- Pumping line from a valve block on a vacuum chamber to a separate storage block for sample holders.
- Datum: the tube's lower end, in the valve block's fitting.
- The upper end lies 142 mm to the right, 18 mm back and 184 mm up.
- Both fittings are compression elbows for 1/4 inch (6.35 mm) tube. Both mouths point straight up, and each takes in 12 mm of tube.
- The housing's roof is 230 mm above the datum.
- The two blocks are mounted separately, so their distance varies a little from machine to machine.
- Inside: vacuum down to 100 Pa, and no vapours from the wall. Outside: room air at 1 bar.
- The tube comes off for service with two spanners.
- 60 a year.

Both mouths point up, so the line has to be an arch. It rises 221 mm, crosses 143 mm and drops 37 mm into the upper fitting. Its top stays 6 mm under the roof.

I bend it from one length of 316L tube, 6.35 mm outside with a 0.9 mm wall. A plastic hose would be easier to fit, but it lets air and moisture through its wall. Steel does not, and one length has no joint between the fittings.

Two bends of 90° are enough, because the slanting top run takes up the 18 mm offset and the whole tube lies in one plane. The bend radius is 15 mm. This leaves 22 mm of straight tube at the short end: 12 mm for the fitting and 10 mm beyond, so the ferrule grips round tube.

The long leg springs sideways by hand, which takes up the small differences between the two blocks.

The model, in CadQuery:

```python
"""Storage tube."""

import cadquery as cq

DECK_Z = 28
CHAMBER = cq.Vector(133, 90, 107)
ROOM = 120
BODY_W = 152
PLATE_T = 12
PUMP_PORT_Y = 42
PUMP_PORT_Z = 11
STORAGE = cq.Vector(257, 310, 339)
STATION_PITCH = 54
BANK_L = 4 * STATION_PITCH
VACUUM_X = -82
BACKFILL_X = -48
GALLERY_Z = -14
GALLERIES = ((VACUUM_X, -1), (BACKFILL_X, 1))  # x and the end at which each is fed
SIDE_PASSAGE = 6.5
BLOCK_W = 48
BLOCK_REAR = 28
BLOCK_PORT_Z = 20
VALVE_BLOCK = CHAMBER + cq.Vector(-(BODY_W + BLOCK_W) / 2, PUMP_PORT_Y, PUMP_PORT_Z - BLOCK_PORT_Z)
BRANCH_Z = 43
GAS = cq.Vector(10, 315, DECK_Z)
GAS_H = 34
PURGE_LANE = 34
LANE_Z = 18
MIX_Z = LANE_Z - SIDE_PASSAGE
PURGE_Y = 115
REGULATOR_L = 38
TUBE_D, TUBE_WALL, TUBE_R, TUBE_STOP = 6.35, 0.9, 15, 12  # 1/4 inch tube; it ends 12 from a fitting's seat
TUBE_TOP, GAS_DROP_Y = 374, 180  # 22 of straight tube at the bank's elbows
SOURCE_Y = 28
SOURCE = CHAMBER + cq.Vector(0, SOURCE_Y, ROOM + PLATE_T)
SOURCE_CAP_T = 12
POST_L = 56
BOSS_FLAT = 11
HEAD_PORT_Z = 23
GAS_IN_Z = SOURCE_CAP_T + POST_L + HEAD_PORT_Z


def tube_paths():
    """Corner points of the three bent tubes."""
    source = SOURCE + cq.Vector(0, BOSS_FLAT + TUBE_STOP, GAS_IN_Z)
    mixed = GAS + cq.Vector(PURGE_LANE, -TUBE_STOP, MIX_Z)
    branch = VALVE_BLOCK + cq.Vector(0, BLOCK_REAR + TUBE_STOP, BRANCH_Z + TUBE_STOP)
    purge = GAS + cq.Vector(PURGE_LANE, PURGE_Y, GAS_H + REGULATOR_L + TUBE_STOP)
    vacuum, backfill = [
        STORAGE + cq.Vector(x, s * (BANK_L / 2 + TUBE_STOP), GALLERY_Z + TUBE_STOP) for x, s in GALLERIES
    ]

    def arch(a, b):
        return [a, cq.Vector(a.x, a.y, TUBE_TOP), cq.Vector(b.x, b.y, TUBE_TOP), b]

    gas = [
        source,
        cq.Vector(source.x, GAS_DROP_Y, source.z),
        cq.Vector(source.x, GAS_DROP_Y, mixed.z),
        cq.Vector(mixed.x, GAS_DROP_Y, mixed.z),
        mixed,
    ]
    return {"gas": gas, "storage": arch(branch, vacuum), "backfill": arch(purge, backfill)}


name = "storage"
wall = TUBE_WALL
radius = TUBE_R

corners = tube_paths()[name]
points = [p - corners[0] for p in corners]
path = cq.Wire.makePolygon(points).fillet(radius)

tube = (
    cq.Workplane(cq.Plane(origin=(0, 0, 0), normal=points[1]))
    .circle(TUBE_D / 2)
    .circle(TUBE_D / 2 - wall)
    .sweep(path)
)

result = tube
```
